A 3.3 g video camera has to stand level on a small hovercraft and come off for repair. Datum: deck level, middle of the front face of the frame that carries it; x right, y back, z up, in mm.

**Below:** the frame's foot has a notch 4.6 wide, y 0 to 4, with its floor at z -3.8. A 1.6 hole runs down from there at y 2 to a screw-head face at z -6. The notch is open in front and behind; there the hull's socket closes it with walls at y -0.15 and 4.15, from deck level down to z -5.

**Camera:** lens axis along y at z 10.6. Along it come a 10 mm rim ending at y 0, a 7 mm neck to y 2.2, an 8 mm barrel to y 5.1, then a square block. Two boards, 14.6 wide, span y 7.2 to 12.0, with lower edges at z 4.6.

**Above:** the frame's arch, underside z 21.2.

**Loads:** 5.5 N on the camera in a crash, forward or sideways; 2.6 N down on a button at x 4.1, y 12.9.

250 a year.

The barrel is the largest round surface behind the lens rim, so two horns snap over it. Their bore is 7.8 mm for the 8 mm barrel, and the 7.4 mm mouth keeps it in. At 5.0 mm long they fill the space between lens rim and block, which fixes the camera endwise. A small seat carries the neck.

A round grip would let the camera roll, so a ledge at z 4.6 supports both boards. It sets the horizon and takes the button's push. Gussets carry that push to two stalks: 2.6 x 10.9 / 6.4 = 4.4 MPa. The button's 4.1 mm offset adds 2.6 x 4.1 x 1.85 / 16.2 = 1.2 MPa and the plain thrust 2.6 / 9.6 = 0.3 MPa, so the stalks' feet see 5.9 MPa, which is still light for PETG.

A forward crash gives 5.5 x 10.6 / 6.4 = 9 MPa at the stalks' feet. Sideways is harder, an estimated 32 MPa, still to be tested.

It is printed in PETG on its front face. The horns then flex along the layers, and the ledge, spreading at 45 degrees, needs no support. The 4.4 mm tenon takes one 1.4 x 5 screw from below.

The part in build123d (millimetres):

```python
"""Camera cradle. Drawn upright about the middle of its front face at deck level. Its horns spring over the lens holder and fill the length between the lens rim
and the holder's block; the ledge under both boards sets the horizon and takes the push on the buttons."""

import math
from build123d import *

DECK_Z = 21.0
PILOT_D = 1.2
SLOT_FLOOR = 1.0
LEAD_IN = 0.3
FRAME_Y = 19.2
FRAME_DEPTH = 4.0
BAR_T = 1.2
FOOT_PROUD = 0.2
FOOT_DEPTH = 5.0  # let into the deck
FOOT_SCREW_L = 5.0
TIP_ROOM = 0.5
FOOT_SCREW_Z = DECK_Z - FOOT_DEPTH - SLOT_FLOOR
STALK_X = 1.25
LENS_Z = 31.6
CRADLE_D, CRADLE_BORE, CRADLE_MOUTH, CRADLE_RISE, CRADLE_L, HORN_ROUND = 11.0, 7.8, 7.4, 2.6, 5.0, 0.4
NECK_SEAT_W, NECK_SEAT_L = 4.4, 2.0
LEDGE_W, LEDGE_T, GUSSET_L = 12.8, 1.35, 5.0
TENON_W = 4.4
TENON_DEPTH = 3.8
LENS_Y = 16.8
NECK_D = 7.0
BARREL_D = 8.0
CAM_H = 12.0
CAM_T = 0.8
CAM_Y = 9.6
VTX_Y = 13.6


def turned(points):
    """A solid of revolution about z through (radius, z) corners."""
    with BuildPart() as part:
        with BuildSketch(Plane.XZ):
            Polygon(*points, align=None)
        revolve(axis=Axis.Z)
    return part.part


def foot_pilot(depth):
    """The blind hole for a foot screw, in a face that lies so far below the deck."""
    end, r = FOOT_SCREW_Z + FOOT_SCREW_L + TIP_ROOM - DECK_Z, PILOT_D / 2
    return turned([(0, -depth), (r + LEAD_IN, -depth), (r, LEAD_IN - depth), (r, end), (0, end)])


front = Plane.XZ
lens_z = LENS_Z - DECK_Z
stalk, ledge_z = STALK_X + BAR_T / 2, lens_z - CAM_H / 2
first, last = (LENS_Y + y - FRAME_Y for y in (CAM_Y, VTX_Y + CAM_T))
sunk = (BARREL_D - CRADLE_BORE) / 2  # the barrel lies on the bore's floor and spreads the horns
catch_z = math.sqrt(CRADLE_BORE**2 - CRADLE_MOUTH**2) / 2 - sunk
horn_x = CRADLE_MOUTH / 2 + (CRADLE_RISE - catch_z) * math.tan(math.radians(20))
mouth = [(CRADLE_MOUTH / 2, 0), (CRADLE_MOUTH / 2, catch_z), (horn_x, CRADLE_RISE), (CRADLE_D / 2, CRADLE_RISE), (CRADLE_D / 2, CRADLE_D / 2 + 1)]
with BuildPart() as cradle:
    # Tenon
    with Locations((0, 0, FOOT_PROUD)):
        Box(TENON_W, FRAME_DEPTH, TENON_DEPTH + FOOT_PROUD, align=(Align.CENTER, Align.MIN, Align.MAX))
    chamfer(cradle.edges().group_by(Axis.Z)[0], LEAD_IN)
    with Locations((0, FRAME_DEPTH / 2)):
        add(foot_pilot(TENON_DEPTH), mode=Mode.SUBTRACT)
    # Two stalks, which run back under the ledge as gussets
    with BuildSketch(Plane.YZ.offset(STALK_X)):
        Polygon((0, 0), (FRAME_DEPTH, 0), (FRAME_DEPTH, FOOT_PROUD), (FRAME_DEPTH + GUSSET_L, ledge_z - LEDGE_T), (CRADLE_L, ledge_z),
                (CRADLE_L, lens_z - BARREL_D / 2), (0, lens_z - BARREL_D / 2), align=None)
    mirror(extrude(amount=BAR_T / 2, both=True), Plane.YZ)
    # Horns
    with BuildSketch(front) as horns:
        with Locations((0, lens_z)):
            Circle(CRADLE_D / 2)
            Polygon(*mouth, *[(-x, z) for x, z in reversed(mouth)], align=None, mode=Mode.SUBTRACT)
        with Locations((0, lens_z - sunk)):
            Circle(CRADLE_BORE / 2, mode=Mode.SUBTRACT)
        fillet(horns.vertices().group_by(Axis.Y)[-1], HORN_ROUND)
    extrude(amount=-CRADLE_L)
    # Seat under the lens's neck
    with BuildSketch(front):
        with Locations((0, lens_z)):
            Circle((CRADLE_D + CRADLE_BORE) / 4)
            Circle(NECK_D / 2, mode=Mode.SUBTRACT)
            Rectangle(NECK_SEAT_W, CRADLE_D, align=(Align.CENTER, Align.MAX), mode=Mode.INTERSECT)
    extrude(amount=-NECK_SEAT_L)
    # Ledge, spreading from the stalks at 45 degrees
    half = [(stalk, first - LEDGE_W / 2 + stalk), (LEDGE_W / 2, first), (LEDGE_W / 2, last + LEAD_IN)]
    with BuildSketch(Plane.XY.offset(ledge_z)):
        Polygon(*half, *[(-x, y) for x, y in reversed(half)], align=None)
    extrude(amount=-LEDGE_T)

result = cradle.part
```
